Lead screws and motors on a moving tower must be screened from splashes and from fingers, while two arms still reach out through the screen. Depths are measured forward from the back of the tower's column, heights from the bench, in mm. The column is 95.25 wide, with M3 threads in both edges at depth 4.8, heights 140 and 260. The motors reach forward to depth 69.2, and a fixed tray's rear edge, at height 118, begins at 75.6. The arms are 20 wide, on the centreline, and sweep heights 174.6 to 318.7. The screws end at 325 and the roof is at 332.5. A self-adhesive cable clamp, 34 x 8, needs a flat place on the right side at depth 36, height 115. The front faces an ultraviolet lamp and is wiped with ethanol. 1,000 a year.

The screen only has to keep its shape, so it is thin: 0.91 mm stainless 304, laser-cut and bent to a U. It needs no coating that ultraviolet or ethanol could attack.

The sides are 95.25 mm apart inside, so they lie flat on the column's edges, and two M3 screws hold each. The right side is plain where the cable clamp sticks on.

Depth is tight: the front must pass between the motors at 69.2 mm and the tray at 75.6 mm. Its outer face stands at 72, which leaves 1.9 mm behind the sheet and 3.6 mm in front.

The slot is 26 mm wide, 3 mm clear of the arms on each side, and runs from height 168 to 322, beyond both ends of their sweep. It is closed at top and bottom, which ties the two halves of the front together; the screen is therefore slid on over the arms from the front.

The slot does not keep fingers out. One about 12 mm thick passes above or below the arms and reaches the turning screws, and with arms 20 mm wide no slot can be narrow enough to stop it. The instrument's door has two reed switches, wired to the main board and closed only while the door is shut. The board's designer is asked to put them in series in the enable line of the drivers for the three motors of the arms and the tower, so that either switch stops all three without waiting for software. The screws must stand still within 0.1 s, as a hand at 2 m/s covers the 225 mm from the door's opening to the slot in 0.11 s. The turntable's motor stays on, for loading. The shield has no part in this cut-off, but the instrument must not be used without it.

It spans heights 105 to 327.5: from below the tray's edge, so a splash just over that edge meets the sheet, to above the lead screws, with 5 mm left under the roof.

CAD program (CadQuery, mm):

```python
"""Shield. The column's back, from which depths are measured, is y = -24; the front faces -y, and z = 0 is the bench."""

import cadquery as cq

CLEAR = {3: 3.4, 4: 4.5}
BRIGHT_T = 0.91
PLATE_T = 9.525
COLUMN_W = 95.25
COLUMN_BACK = -24
SHIELD_SCREW_Z = (140, 260)
SHIELD_Y, SHIELD_Z, SHIELD_TOP, SHIELD_SLOT = -96, 105, 327.5, (26, 168, 322)

face = SHIELD_Y + BRIGHT_T
height = SHIELD_TOP - SHIELD_Z

inside = (
    cq.Workplane("XY", origin=(0, face, SHIELD_Z))
    .box(COLUMN_W, COLUMN_BACK - face, height, centered=(True, False, False))
    .edges("|Z and <Y")
    .fillet(BRIGHT_T)
)
slot = (
    cq.Sketch()
    .rect(SHIELD_SLOT[0], SHIELD_SLOT[2] - SHIELD_SLOT[1])
    .vertices()
    .fillet(2)
)
window = (
    cq.Workplane("XZ", origin=(0, face, (SHIELD_SLOT[1] + SHIELD_SLOT[2]) / 2))
    .placeSketch(slot)
    .extrude(BRIGHT_T)
)
screws = (
    cq.Workplane("YZ")
    .pushPoints([(COLUMN_BACK - PLATE_T / 2, z) for z in SHIELD_SCREW_Z])
    .circle(CLEAR[3] / 2)
    .extrude(COLUMN_W, both=True)
)

shield = (
    cq.Workplane("XY", origin=(0, SHIELD_Y, SHIELD_Z))
    .box(COLUMN_W + 2 * BRIGHT_T, COLUMN_BACK - SHIELD_Y, height, centered=(True, False, False))
    .edges("|Z and <Y")
    .fillet(2 * BRIGHT_T)
    .cut(inside)
    .cut(window)
    .cut(screws)
)

result = shield
```
